A knob under a filter bowl has to lift the drain's plunger, or pull it shut, through this stem. Between those two positions the plunger must move freely. Depths in mm below the plunger's rim, with the drain open and the knob in its middle position.
- Plunger: plastic, moulded round the stem's upper end down to 7.7.
- Passage: at assembly the stem goes down through a spring of 4.9 bore and a hexagon 5 across flats.
- Knob: plastic floor from 24.5 to 26.3, with a 3.3 hole. It moves 1 up or down from there. The plunger's stroke is 1.
- Below the floor a DIN 6799 clip, size 2.3 and 0.6 thick, is fitted last.
- At 16 bar the plunger resists lifting with 71 N.
- Always wet, 5 to 45 °C.
- 20,000 a year.

Knob and plunger need 1 mm of free play between them, or the drain couldn't open and shut by itself. The knob's floor is 1.8 mm thick, so I set the stem's collar and the clip's groove 2.8 mm apart.

The collar is 4.6 mm wide. That still passes the 5 mm hexagon and the spring, and it gives 8.1 mm² of contact round the knob's 3.3 mm hole: 71 N / 8.1 mm² = 8.8 MPa, which a plastic knob can bear.

The stem is 3 mm wire. Three rolled grooves, 2.4 mm across, anchor the plunger; even if one of them carried everything, the plastic on its shoulder would see 71 N / 2.5 mm² = 28 MPa, less than half the yield stress of acetal, of which the plunger is moulded.

It stands in water all its life, so I take stainless steel 304. Upsetting the collar from wire saves turning the whole length down from thicker bar. Only the clip's groove is turned, 0.7 mm wide for the 0.6 mm clip, with 1 mm of stem left beyond it.

The part in build123d (millimetres):

```python
"""Drain stem."""

from build123d import *

FLOOR_Z = -92.5
SLEEVE_HEAD_T = 2
DRAIN_STROKE = 1
DRAIN_STEM_D, DRAIN_COLLAR_D, DRAIN_COLLAR_T, DRAIN_CLIP, DRAIN_GROOVE_W, DRAIN_LAND = 3, 4.6, 1.5, (2.3, 6, 0.6), 0.7, 1  # the clip to DIN 6799
ANCHOR_D, ANCHORS = 2.4, [(-z - 1, -z) for z in (1, 3, 5)]  # grooves that hold the plunger on its stem
DRAIN_FLOOR_Z = -114
DRAIN_HUB_Z = -115.8
DRAIN_SEAT_Z = FLOOR_Z + SLEEVE_HEAD_T
PLUNGER_Z = DRAIN_SEAT_Z + DRAIN_STROKE
CUT = Mode.SUBTRACT


def turned(*outline, mode=Mode.ADD, at=Location()):
    """Revolves corners (diameter, z) or (diameter, z, radius) about the z axis of at."""
    with BuildSketch() as section:
        Polygon(*[(d / 2, z) for d, z, *_ in outline], align=None)
        for d, z, radius in (corner for corner in outline if len(corner) == 3):
            fillet(section.vertices().sort_by_distance((d / 2, z, 0))[0], radius)
    return revolve(at * (Plane.XZ * section.sketch), Axis.Z.located(at), mode=mode)


DRAIN_COLLAR_Z = DRAIN_FLOOR_Z + DRAIN_STROKE - PLUNGER_Z
DRAIN_CLIP_Z = DRAIN_HUB_Z - PLUNGER_Z
DRAIN_TIP_Z = DRAIN_CLIP_Z - DRAIN_GROOVE_W - DRAIN_LAND
DRAIN_STEM = [(0, DRAIN_TIP_Z), (DRAIN_STEM_D, DRAIN_TIP_Z), (DRAIN_STEM_D, DRAIN_COLLAR_Z), (DRAIN_COLLAR_D, DRAIN_COLLAR_Z),
              (DRAIN_COLLAR_D, DRAIN_COLLAR_Z + DRAIN_COLLAR_T - 0.4), (DRAIN_STEM_D, DRAIN_COLLAR_Z + DRAIN_COLLAR_T), (DRAIN_STEM_D, 0), (0, 0)]

with BuildPart() as stem:
    turned(*DRAIN_STEM)
    for d, low, high in ((DRAIN_CLIP[0], DRAIN_CLIP_Z - DRAIN_GROOVE_W, DRAIN_CLIP_Z), *[(ANCHOR_D, *anchor) for anchor in ANCHORS]):
        turned((d, low), (DRAIN_COLLAR_D, low), (DRAIN_COLLAR_D, high), (d, high), mode=CUT)

result = stem.part
```
